A short electric motor of 185 W is built from a frameless kit and bolted to a suspension arm. This housing holds its stator and front bearing. Stations run from the arm's face into the motor.

- Arm: 50 mm pilot bore with 4 mm of depth for this part, four M5 threads on a 70 mm circle. The screws come from the far end and clamp the whole motor.
- Front bearing 6000 (10 × 26 × 8), from station -1 to 7.
- Stator 50 mm across, stack from 14 to 28, glued; windings 46.8 mm across reach 4 mm beyond each end. The air gap to the rotor is 0.6 mm.
- Its 6 mm sleeved lead leaves sideways behind the windings, through an M12 × 1.5 gland.
- An end shield with a 50 mm spigot, 3 mm long, closes the far end.
- Length beyond the arm's face: 48 mm at most. Diameter: 85 at most.
- Dusty floors. 200 a year.

With 0.6 mm of air gap, bearing and stator must share one axis. Both seats are bored in one chucking, from the open end, and the bores only grow that way: 26 mm for the bearing, 48.4 around the windings, 50.05 for the stator. The last step leaves a ledge of 0.8 mm, on which the stack stops. The stator's bore runs on to the end and also centres the shield.

The body is 82 mm across and 44 long, turned from 6061, which carries heat from the stator to the arm. Its thick wall has room for four 5.5 mm holes, so the long screws run inside the housing and no flange is needed.

The gland sits at station 35, past the windings' end at 32. A milled flat gives it a square seat, and the thread goes 9 mm into a wall of 14.5. Only a 7 mm hole breaks through for the lead.

CAD program (CadQuery, mm):

```python
"""Motor housing."""

import cadquery as cq

SLIP = 0.04  # pilots and spigots, off the shaft
LEAD = 0.5  # lead-in chamfer
PITCH = {3: 0.5, 4: 0.7, 5: 0.8, 6: 1, 8: 1.25, 10: 1.5, 12: 1.5}
CLEARANCE = {3: 3.4, 4: 4.5, 5: 5.5, 6: 6.6, 8: 9}
FLANGE_D, FLANGE_PCD, PILOT_D, PILOT_L = 82, 70, 50, 4  # the 50 pilot and 70 circle of a 60 mm servo flange
B6000 = (10, 26, 8, 15.1)
MOTOR_L = 44
FRONT_BEARING = -1
WINDING_ROOM = 8
STACK_AT = 14
STATOR_SEAT, WINDING_D, BEARING_LIP = 50.05, 48.4, 20
GLAND_AT, GLAND_FLAT, GLAND_THREAD, GLAND_CORE, GLAND_WAY = 35, 39.5, 9, 12, 7


def steps(start, *runs):
    """A turned shape from start along z; each run is (diameter, where it ends)."""
    points = [(0, start)]
    for d, end in runs:
        points += [(d / 2, points[-1][1]), (d / 2, end)]
    points.append((0, points[-1][1]))
    return cq.Workplane("XZ").polyline(points).close().revolve(360, (0, 0, 0), (0, 1, 0))


def rims(piece, *circles):
    """The round edges about z that are given as (diameter, height)."""
    return piece.edges("%CIRCLE").filter(
        lambda e: any(abs(2 * e.radius() - d) < 0.2 and (e.Center() - cq.Vector(0, 0, z)).Length < 0.01 for d, z in circles)
    )


housing = steps(-PILOT_L, (PILOT_D - SLIP, 0), (FLANGE_D, MOTOR_L)).cut(
    steps(-PILOT_L, (BEARING_LIP, FRONT_BEARING), (B6000[1], WINDING_ROOM), (WINDING_D, STACK_AT), (STATOR_SEAT, MOTOR_L))
)
housing = rims(
    housing, (PILOT_D, -PILOT_L), (FLANGE_D, 0), (FLANGE_D, MOTOR_L), (STATOR_SEAT, MOTOR_L), (B6000[1], WINDING_ROOM)
).chamfer(LEAD)
housing = (
    housing.faces(">Z")
    .workplane(origin=(0, 0, MOTOR_L))
    .polarArray(FLANGE_PCD / 2, 45, 360, 4)
    .hole(CLEARANCE[5])
)

flat = cq.Workplane("YZ", origin=(GLAND_FLAT, 0, 0)).rect(FLANGE_D, 2 * MOTOR_L).extrude(5)
gland = cq.Workplane("YZ", origin=(GLAND_FLAT, 0, GLAND_AT))
housing = (
    housing.cut(flat)
    .cut(gland.circle(12 / 2).extrude(-GLAND_THREAD))  # M12 x 1.5, for the gland
    .cut(gland.circle((12 - PITCH[12]) / 2).extrude(-GLAND_CORE))
    .cut(gland.circle(GLAND_WAY / 2).extrude(-FLANGE_D / 4))
)

result = housing
```
